A rubber track runs on wheels made of two equal halves, welded to a common hub. Eight wheels a machine and 300 machines make 4,800 halves a year.

Datum: the axle's centre, at the middle of the track. The hub has a 58 mm spigot on each side, starting at a shoulder 25 mm from the middle. The track's inner face rolls 72 mm from the axle and is flat to 62 mm either side. Its guide horns pass between the halves and fill 23.5 mm either side of the middle. The frame's cheeks stand 63 mm from the middle, and grit and stones must be able to fall through between wheel and cheek.

Worst case, one half carries 2.2 kN radially, and the horns push it sideways with 750 N. It runs in mud and wet grass.

At 4,800 a year a press tool pays, and a drawn cup gives a web and a rolling rim in one piece. The blank is a laser-cut disc of 3 mm DC01. By its area the cup takes a 183 mm disc, and 190 mm leaves 5 mm of rim to trim off. Drawing a 190 mm disc to 144 mm is a ratio of 1.3, which one stroke can do.

The flat web sits against the hub's shoulder at 25 mm, so the horns have 1.5 mm on each side and push on a smooth face. The rim points outward and is 30 mm deep. It ends 55 mm from the middle, which leaves 8 mm to the cheek for grit.

The corner has a 12 mm outside radius. It helps the draw and guides a horn back in if the track wanders. A 58.4 mm hole, pierced after drawing, slips over the spigot for welding. Both halves are the same part, so one tool serves every wheel.

The model, in CadQuery:

```python
"""Wheel half. z = 0 is the web's face on the hub's shoulder, 25 mm from the middle of the track, and z points outward."""

import cadquery as cq

WHEEL_D = 144
CUP_T = 3
CUP_R = 9
CUP_DEPTH = 30
CUP_HOLE = 58.4

cup = (
    cq.Workplane("XY")
    .circle(WHEEL_D / 2)
    .extrude(CUP_DEPTH)
    .faces("<Z")
    .edges()
    .fillet(CUP_R + CUP_T)
    .faces(">Z")
    .shell(-CUP_T)
    .faces(">Z")
    .workplane(origin=(0, 0, CUP_DEPTH))
    .hole(CUP_HOLE)
)

result = cup
```
